Oil vapour rises inside a diffusion pump's jet stack and leaves through ring nozzles, downward and outward. This part is one storey of the stack, 300 a year. Heights count from the top of the jet base beneath.

- Jet base: flat top with a 56 mm hole, through which vapour rises into this part; 82 mm neck. Its wall widens to 103 mm at about −29 mm. Vapour leaves through holes in the neck; this part turns it down through a ring throat of about 2.5 mm at that shoulder.
- Next jet above: it stands at +77 mm, and its skirt opens from 46 mm inside at that height to 78 mm at +43 mm. It needs vapour from inside this part, through a throat of about 2.3 mm.
- A 28 mm tube passes through the middle.
- A loose drip shield with a 66 mm hole rests at +1 mm.
- Load: 1.66 kN downward from the jet above, if air bursts in.
- Clamping: an M6 nut at the top of the stack holds it together, and its pull also comes down through the jet above.
- Room: a 150 mm bore.
- Vacuum, silicone oil, 240 °C. The stack comes apart for cleaning.

One piece has to form the outside of the lower nozzle and the inside of the upper one. I spin it from 1 mm stainless 304: a chimney on a flat ledge, with a skirt below.

The ledge stands on the jet base and also carries the drip shield. From it the skirt opens from 79.6 to 123 mm inside, down to −42 mm. It passes the base's shoulder at 2.5 mm, which is the lower throat. Near the ledge it clears the base's rim by only 0.3 mm, and so centres the part without a fastener.

The chimney is 60 mm inside and narrows to 42 mm near the top. Its rounded shoulder leaves 2.3 mm to the skirt above. Twelve 8 mm holes in the narrow neck feed that throat. The top hole is 28.6 mm wide, for the 28 mm tube.

An air burst squeezes the neck with 1,660 / (135 − 12 × 8) = 43 MPa, and each kilonewton of the nut's pull adds 1,000 / 39 = 26 MPa. The usual 6 kN of an M6 nut would add 154 MPa, and 304 yields at about 120 MPa when it is this hot. So the nut is tightened to only 1 N·m: it pulls with about 1 / (0.2 × 0.006) = 830 N, which makes 43 + 21 = 64 MPa in all. Bending of the flat top is to be tested under both loads.

The model, in FreeCAD:

```python
"""Third jet, drawn upside down: z counts downward from the underside of its flat top, 76 mm above the jet base."""

import math

import FreeCAD as App
import Part
from FreeCAD import Vector

SEAT = 0.3
JET_T = 1
JET_CORNER = 3
CENTRE_D = 28
BASE_Z = 285
THIRD_Z = 362
STEP = THIRD_Z - BASE_Z - JET_T
THIRD_JET = [(CENTRE_D / 2 + SEAT, 0), (21, 0), (21, 13), (30, 21), (30, STEP), (39.8, STEP), (61.5, 118)]  # its skirt centres it on the base
THIRD_VENTS = (12, 8, 7.5)
X = Vector(1, 0, 0)
Y = Vector(0, 1, 0)
Z = Vector(0, 0, 1)


def rounded_path(points):
    """Lines joined by arcs, with three points to each arc."""
    edges = []
    for i in range(0, len(points) - 1, 3):
        edges.append(Part.LineSegment(points[i], points[i + 1]).toShape())
        if i + 3 < len(points):
            edges.append(Part.Arc(*points[i + 1:i + 4]).toShape())
    return edges


def sheet_section(profile, thickness, corner):
    """Sheet of even thickness on the right of a profile with round corners."""
    points = [Vector(x, 0, z) for x, z in profile]
    ways = [(q - p).normalize() for p, q in zip(points, points[1:])]
    rights = [Y.cross(way) for way in ways]

    near = [points[0]]
    far = [points[0] + rights[0] * thickness]
    for i in range(1, len(points) - 1):
        before, after = rights[i - 1], rights[i]
        setback = corner * math.tan(ways[i - 1].getAngle(ways[i]) / 2)
        # a left turn has its centre on the left, a right turn on the right
        radius = corner if ways[i].dot(before) < 0 else -corner
        centre = points[i] - ways[i - 1] * setback - before * radius
        for out in (before, (before + after).normalize(), after):
            near.append(centre + out * radius)
            far.append(centre + out * (radius + thickness))
    near.append(points[-1])
    far.append(points[-1] + rights[-1] * thickness)

    edges = rounded_path(near) + rounded_path(far)
    edges.append(Part.LineSegment(near[0], far[0]).toShape())
    edges.append(Part.LineSegment(near[-1], far[-1]).toShape())
    return Part.Face(Part.Wire(Part.sortEdges(edges)[0]))


count, d, depth = THIRD_VENTS
jet = sheet_section(THIRD_JET, JET_T, JET_CORNER).revolve(Vector(0, 0, 0), Z, 360)
vent = Part.makeCylinder(d / 2, 4 * JET_T, Vector(THIRD_JET[1][0] - 2 * JET_T, 0, depth), X)
vents = [vent.rotated(Vector(0, 0, 0), Z, 90 + 360 * k / count) for k in range(count)]

result = jet.cut(vents)
Part.show(result)
```
